Two steel gears of a micro servo turn on this fixed pin, one above the other, at up to 4,600 and 290 rpm in grease, in bores of 1.20 mm. Its lower end locates in a 1.16 mm moulded seat and its upper end in a 1.20 mm moulded socket; from the lower seat's floor, the seat grips up to 1.95 mm, the socket starts at 8.85 mm and its floor is at 11.2 mm. At stall the upper gear pushes sideways with up to 67 N, centred 6.75 mm up, and 200,000 pins are needed a year.

Bending settles the material. The supports are 6.9 mm apart and the load lies 4.8 mm from one and 2.1 mm from the other, so the moment is 67 × 4.8 × 2.1 / 6.9 = 98 N mm. On a 1.17 mm pin that is 620 MPa, which soft steel would not bear. 100Cr6 hardened through does, and gives the gears a hard surface to run on.

The diameter leaves 0.03 mm of running play in the bores and 0.01 mm of grip in the lower seat, enough to locate it. The length is 11.0 mm, 0.2 mm short of the sockets' floors, so the closed case keeps the pin in without squeezing it.

A plain cylinder suits wire cut and pointed in a header, then ground centreless. Both ends have 0.3 mm chamfers, so either may go first.

The part in CadQuery (millimetres):

```python
"""Gear pin."""

import cadquery as cq

LEAD_IN = 0.3
RUNNING_PLAY = 0.03
PIN_BORE = 1.2
PIN_L = 11.0
PIN_D = PIN_BORE - RUNNING_PLAY

result = (
    cq.Workplane("XY")
    .circle(PIN_D / 2)
    .extrude(PIN_L)
    .edges("%CIRCLE")
    .chamfer(LEAD_IN)
)
```
